A roller chain runs on the outside of a conveyor's drive plate, at hand height beside an aisle. Cover it so that nobody can touch it; the cover must need a tool to remove, because the chain is oiled monthly.

Datum: the drum's axis on the plate's outer face, x toward the motor. The chain and its sprockets lie between x = -61 and 334, within 61 mm above and below the axis. A sliding motor plate reaches x = 369 and 85 mm above and below. The drum's shaft end stands out furthest, 68 mm.

Three posts end 71.5 mm from the plate with M6 threads, at (-93, -28), (160, 74) and (160, -76). The conveyor's rail is 100 mm above the axis. Keep within 90 mm of the plate, between x = -130 and 400, and within 115 mm below the axis. 300 a year.

I fold a shallow pan from one 1.5 mm DC01 blank, 500 × 197 × 73 mm. Four sides are bent up and meet at the corners with slits of a few tenths, too narrow for a finger, so no weld is needed. At 300 a year a drawing tool for a seamless pan would not be justified.

The depth follows from the posts: 71.5 mm plus the sheet brings the rim to the drive plate. Inside, the shaft end keeps 3.5 mm of clearance. The height leaves 3 mm under the rail, so the guard pulls straight off sideways.

Three 6.6 mm holes match the posts. Three screws hold the pan flat, and removing them frees the whole chain for oiling. Powder coating protects the sheet.

The model, in CadQuery:

```python
"""Chain guard.

Its origin is the middle of its outer face; x points toward the motor, y down and z toward the drive plate.
The brief's datum, the drum's axis on the plate's outer face, lies at (-135, -1.5, 73).
POSTS are in the conveyor's own x and height, in which the drum's axis is at (-1995, 498).
"""

import cadquery as cq

SIDES = (-1, 1)
BELT_TOP = 720
BELT_T = 2
RAIL_H = 120
RAIL_TOP = BELT_TOP - BELT_T
RAIL_Z = RAIL_TOP - RAIL_H
GUARD_T, CORNER_GAP = 1.5, 0.2
DRIVE_X1 = -1610
DRIVE_DEPTH = 200
DRIVE_Z = RAIL_Z - DRIVE_DEPTH
CHAIN_GUARD_L, CHAIN_GUARD_H, CHAIN_GUARD_W = 500, 197, 73
CHAIN_GUARD_X, CHAIN_GUARD_Z = DRIVE_X1 - CHAIN_GUARD_L / 2, DRIVE_Z + CHAIN_GUARD_H / 2
POSTS = ((-2088, 470), (-1835, 572), (-1835, 422))
CLEAR = {4: 4.5, 5: 5.5, 6: 6.6, 8: 9, 10: 11, 14: 15.5}


def trough(span, depth, t, plane):
    """The section of a sheet with two sides folded up from z = 0, with an inside radius of one thickness."""
    u = span / 2
    return (
        cq.Workplane(plane)
        .moveTo(-u, depth)
        .lineTo(-u, 2 * t)
        .tangentArcPoint((-u + 2 * t, 0), relative=False)
        .lineTo(u - 2 * t, 0)
        .tangentArcPoint((u, 2 * t), relative=False)
        .lineTo(u, depth)
        .lineTo(u - t, depth)
        .lineTo(u - t, 2 * t)
        .tangentArcPoint((u - 2 * t, t), relative=False)
        .lineTo(-u + 2 * t, t)
        .tangentArcPoint((-u + t, 2 * t), relative=False)
        .lineTo(-u + t, depth)
        .close()
    )


def pan(length, width, depth, t):
    """A sheet with four sides folded up from z = 0, corner to corner."""
    body = cq.Workplane("XY")
    for span, run, plane in ((length, width, "XZ"), (width, length, "YZ")):
        u = (span - t) / 2
        body = body.union(trough(span, depth, t, plane).extrude(run / 2 - 2 * t, both=True))
        walls = (
            cq.Workplane(plane)
            .pushPoints([(s * u, (depth + 3 * t) / 2) for s in SIDES])
            .rect(t, depth - 3 * t)
            .extrude(run / 2 - t - CORNER_GAP, both=True)
        )
        body = body.union(walls)
    return body


CHAIN_GUARD_HOLES = [(x - CHAIN_GUARD_X, CHAIN_GUARD_Z - z) for x, z in POSTS]

holes = cq.Workplane("XY").pushPoints(CHAIN_GUARD_HOLES).circle(CLEAR[6] / 2).extrude(GUARD_T)

result = pan(CHAIN_GUARD_L, CHAIN_GUARD_H, CHAIN_GUARD_W, GUARD_T).cut(holes)
```
